A prosthetic foot's carbon-fibre spring is bolted up against the ankle fitting by two M8 hexagon bolts. Bolt heads pressed straight onto the laminate would crush it. The part sits between heads and laminate.

- Holes in the spring: 8.4 mm, 24 mm ahead of and 24 mm behind the ankle's centre.
- The spring is 55 mm wide and 10 mm thick. Its flat underside runs from 35 mm ahead of the ankle's centre to 33 mm behind it, where the spring starts to curve down.
- The ankle fitting above the spring has threads through an 8 mm base. The bolts are 25 mm long and should use all of it.
- Bolt heads are 13 mm across flats.
- At the forefoot proof load the rear bolt pulls with about 5 kN.
- The foot's shell lets water in. 1,500 feet are built a year.

Under a bare head, 5 kN would press on roughly 77 mm² of laminate, about 65 MPa. One plate under both heads spreads it. With 6 mm of thickness the load reaches an area about 22 × 21.5 mm round the rear hole, which brings the pressure down to about 13 MPa.

The bolts set the upper limit on thickness: 6 + 10 + 8 = 24 mm, so a 25 mm bolt fills the thread and stands out by 1 mm.

The plate is 66 mm long and ends where the spring begins to curve, so it lies flat throughout. It is 22 mm wide. Corners of 8 mm radius leave no sharp point on the fibres. Two holes of 8.4 mm, 48 mm apart, match the spring.

The outline is flat, so it is laser-cut from 316 sheet, tumbled and passivated for wet use.

CAD program (CadQuery, mm):

```python
"""Foot washer."""

import cadquery as cq

CLEAR_M8 = 8.4
FOOT_SCREW_X = 24
FOOT_WASHER_L, FOOT_WASHER_W, FOOT_WASHER_T = 66, 22, 6
SIDES = (1, -1)

result = (
    cq.Workplane("XY")
    .box(FOOT_WASHER_L, FOOT_WASHER_W, FOOT_WASHER_T, centered=(True, True, False))
    .edges("|Z")
    .fillet(8)
    .faces(">Z")
    .workplane(origin=(0, 0, FOOT_WASHER_T))
    .pushPoints([(side * FOOT_SCREW_X, 0) for side in SIDES])
    .hole(CLEAR_M8)
)
```
